Give an airship's tail a smooth tip that moves with its steerable propeller drive. Two are needed a year.

All distances run aft from the drive's pivot. The tip mounts on a collar, 110 mm across, whose rear face is at 328 mm and has four M4 threads on a 94 mm circle. A barrel of 72 mm passes through the middle. The propeller hub begins at 452 mm. The drive tilts up to 42° with both its axes at their ends, and the tip then swings through a fixed ring, 690 mm inside, whose front face is at 125 mm. It must not touch. Air pressure is only about 16 Pa. Weight here has to be balanced 50 m further forward.

Since the drive tilts about one point, a cap centred on that point keeps the same gap at every angle. Its inside radius is 333 mm. The ring's nearest corner lies 367 mm from the pivot, so about 32 mm stays free when the rim swings past.

The cap reaches 42° from the axis, which makes it 447 mm across and about 80 mm deep. In the middle a flat, 120 mm across, sits on the collar with four 4.5 mm holes. The 73 mm bore clears the barrel.

With 16 Pa on it, stiffness in handling decides the thickness: 1 mm of 5052-H32, which forms well. A round shell at two a year suits spinning over a simple mandrel; press tools would never pay. The rim is trimmed and brushed on the same mandrel.

CAD program (build123d, mm):

```python
"""Dome. The hull's tip: a cap about the gimbal's pivot, which swings with the drive. Its flat is z = 0 and it opens toward +z."""

from math import asin, cos, hypot, radians, sin
from build123d import *

CONNECTOR = 16
GLAND = 20
SUPPORT_NECK = 72
DOME_Z = 328
DOME_FLAT = 60
DOME_ANGLE = 42
DOME_T = 1
DOME_PCD = 94
THREADS = {3: (0.5, 2.5, 3.4, 5.5, 2.5), 4: (0.7, 3.3, 4.5, 7, 3), 5: (0.8, 4.2, 5.5, 8.5, 4), 6: (1, 5, 6.6, 10, 5), 8: (1.25, 6.8, 9, 13, 6), 12: (1.75, 10.2, 13.5, 18, 10),
           CONNECTOR: (1.5, 14.5), GLAND: (1.5, 18.5)}
DOWN = (Align.CENTER, Align.CENTER, Align.MAX)


def circle_of(diameter, count, start=0):
    return [(diameter / 2 * cos(radians(start + 360 * k / count)), diameter / 2 * sin(radians(start + 360 * k / count))) for k in range(count)]


def clear(thread):
    return THREADS[thread][2]


def holes(plane, spots, diameter, depth):
    with Locations(plane), Locations(*spots):
        Cylinder(diameter / 2, depth, align=DOWN, mode=Mode.SUBTRACT)


def top(z):
    return Plane.XY.offset(z)


DOME_SPOTS = circle_of(DOME_PCD, 4, 45)
DOME_R, DOME_BORE = hypot(DOME_Z, DOME_FLAT), SUPPORT_NECK + 1

def on_cap(radius, angle):
    return radius * sin(angle), DOME_Z - radius * cos(angle)

rim, start = radians(DOME_ANGLE), asin(DOME_FLAT / DOME_R)
bore = DOME_BORE / 2
with BuildPart() as dome:
    with BuildSketch(Plane.XZ):
        with BuildLine():
            inner, outer = (ThreePointArc(*[on_cap(radius, a) for a in (start, (start + rim) / 2, rim)]) for radius in (DOME_R, DOME_R + DOME_T / cos(start)))
            Polyline(inner @ 0, (bore, 0), (bore, -DOME_T), outer @ 0)
            Line(inner @ 1, outer @ 1)
        make_face()
    revolve()
    holes(top(0), DOME_SPOTS, clear(4), DOME_T)

result = dome.part
```
